Wires and hoses pass along the axis of a robot's rolling forearm, through a gear room full of fluid grease, and need a fixed, dry way that is as wide as possible. From the rear face of the bulkhead that holds it, the piece has a Ø34 H7 bore 10 mm long to sit in, entered from behind, where a motor's side stands 20 mm from the axis; from 22 to 96 mm it passes through a gear and a hollow shaft of 36 mm bore that spin at up to 3,400 rpm; from 97 to 105 mm a 32 mm lip seal, fixed in the forearm, turns round it through ±200°. The lines twist and rub inside as the forearm rolls, and 200 are needed yearly.

The seal fixes the outside at 32 mm, and that also leaves 2 mm all round to the spinning bore. Inside I go as wide as a sound wall allows: 28.6 mm, which leaves 1.7 mm of steel.

I turn it from C45 tube. Steel holds a press fit at that wall and gives the lip a firm track. The seat is 34.06 mm over 10 mm, so it grips the 34 mm bore without screws, and a 3 mm collar behind it sets the depth. The tube is pushed in from the rear.

The plain 32 mm length runs to 105 mm, under the whole seal, and then tapers to 107 to lead the lip on. The taper ends at 30.8 mm, though, where a lip for a 32 mm shaft wants about 29, and the bore leaves no steel for that. So the forearm must go on over a smooth nose, tapered from 30.8 to 29 mm, that plugs into the tube's front mouth and is pushed out from behind afterwards; without it the lip can catch and fold. Both mouths of the bore are chamfered, because the lines bear there as they twist. A PTFE coating lets them slide.

The part in build123d (millimetres):

```python
"""J4 tube."""

import math
from build123d import *

TIGHT = 0.06
WAYS = {"+X": (1, 0, 0), "-X": (-1, 0, 0), "+Y": (0, 1, 0), "-Y": (0, -1, 0), "+Z": (0, 0, 1), "-Z": (0, 0, -1)}
CUT = Mode.SUBTRACT


def point(way, level, spot=(0, 0)):
    """A spot on the face that looks along way: (x, y) on a Z face, (x, z) on a Y face, (y, z) on an X face."""
    place = list(spot[:2])
    place.insert("XYZ".index(way[1]), level)
    return Vector(*place)


def seat(way, level, spot=(0, 0), turn=0):
    """A place on such a face, with its z pointing out."""
    return Location(Plane(point(way, level, spot), x_dir=(0, 1, 0) if way[1] == "X" else (1, 0, 0), z_dir=WAYS[way])) * Rot(0, 0, turn)


def corners(points, inset=0):
    """An outline (a, b, corner radius) moved in by inset, anticlockwise: the start, middle, end and centre of each corner."""
    points = [(*p, 0)[:3] for p in points]
    if sum(p[0] * q[1] - q[0] * p[1] for p, q in zip(points, points[1:] + points[:1])) < 0:
        points = points[::-1]
    out = []
    for before, here, after in zip(points[-1:] + points[:-1], points, points[1:] + points[:1]):
        u, v = (Vector(here[:2]) - Vector(before[:2])).normalized(), (Vector(after[:2]) - Vector(here[:2])).normalized()
        left_u, left_v, hand = Vector(-u.Y, u.X), Vector(-v.Y, v.X), math.copysign(1, u.cross(v).Z)
        r = max(here[2] - hand * inset, 0) * hand
        centre = Vector(here[:2]) + (left_u + left_v) * ((inset + r) / (1 + u.dot(v)))
        out.append((centre - left_u * r, centre - (left_u + left_v).normalized() * r, centre - left_v * r, centre))
    return out


def outline(points, inset=0):
    bends, edges = corners(points, inset), []
    if all((b[3] - bends[0][3]).length < 1e-6 for b in bends):
        return Face(Wire.make_circle((bends[0][0] - bends[0][3]).length, Plane(bends[0][3])))
    for (start, middle, end, _), following in zip(bends, bends[1:] + bends[:1]):
        if (end - start).length > 1e-6:
            edges.append(Edge.make_three_point_arc(start, middle, end))
        if (following[0] - end).length > 1e-6:
            edges.append(Edge.make_line(end, following[0]))
    return Face(Wire(edges))


def turned(profile, axis="Z", at=(0, 0)):
    """A profile (radius, place along the axis, corner radius) revolved."""
    with BuildPart() as feature:
        revolve(Plane.XZ * outline(profile), Axis.Z)
    return feature.solid().moved(seat("+" + axis, 0, at))


def cutters(features):
    return [solid for feature in features.values() for solid in feature.solids()]


ROOT_SEAL = (32, 62, 8)
J4_TUBE = [(15.5, -3), (18.8, -3), (18.8, 0), ((34 + TIGHT) / 2, 0), ((34 + TIGHT) / 2, 10), (ROOT_SEAL[0] / 2, 12), (ROOT_SEAL[0] / 2, 105), (15.4, 107), (15, 107), (14.29, 105.5), (14.29, -1.5)]
profile = J4_TUBE
cuts = None
less = ()

with BuildPart() as piece:
    add(turned(profile))
    if cuts:
        add([*cutters(cuts), *less], mode=CUT)

result = piece.part
```
